- Closes one side of a small housing that holds a reversing camera and its wiring. It comes off when the camera is changed.
- The housing's face is flat, with a 27 mm bore. Datum: the bore's axis.
- An O-ring of 1.5 mm cord lies in a groove in that face, 31.5 mm across its middle.
- Four M2 threads, 4.5 mm deep, on a 38 mm circle.
- A steel plate lies on the same face. It is 3 mm thick, and its edge passes 24 mm from the axis.
- Water outside at up to 1 bar; sewage, grit and scraping along pipe walls.
- 80 a year.

The cap only has to cover the O-ring and stay out of harm's way, so it is a plain turned disc of 6061 aluminium, anodised all over.

At 44 mm across it takes in the screws' heads and still clears the neighbouring plate by 2 mm. It is 3 mm thick, like that plate, so it does not stand proud and catch on a pipe joint. Strength does not decide this: 1 bar over the 27 mm bore bends it with about 1.24 x 0.1 x (13.5/3)² = 2.5 MPa.

The water presses it onto its seal, so four M2 screws are enough. Their heads are countersunk flush. The O-ring's groove is in the housing, which leaves the cap's inner face flat and simple.

The model, in CadQuery:

```python
"""Rear cap."""

import cadquery as cq

CLEAR = {2: 2.4, 2.5: 2.9, 3: 3.4, 4: 4.5, 5: 5.5, 6: 6.6}
SINK = 2.24  # ISO 10642 head, in thread diameters
SHEET_T = 3
CARRIER_TOP = 27
REAR_LOW = -17
REAR_R = (CARRIER_TOP - REAR_LOW) / 2
CAP_PCD = 38

result = (
    cq.Workplane("XY")
    .circle(REAR_R)
    .extrude(SHEET_T)
    .faces(">Z")
    .edges()
    .chamfer(0.3)
    .faces(">Z")
    .workplane(origin=(0, 0, SHEET_T))
    .polarArray(CAP_PCD / 2, 45, 360, 4)
    .cskHole(CLEAR[2], SINK * 2, 90)
)
```
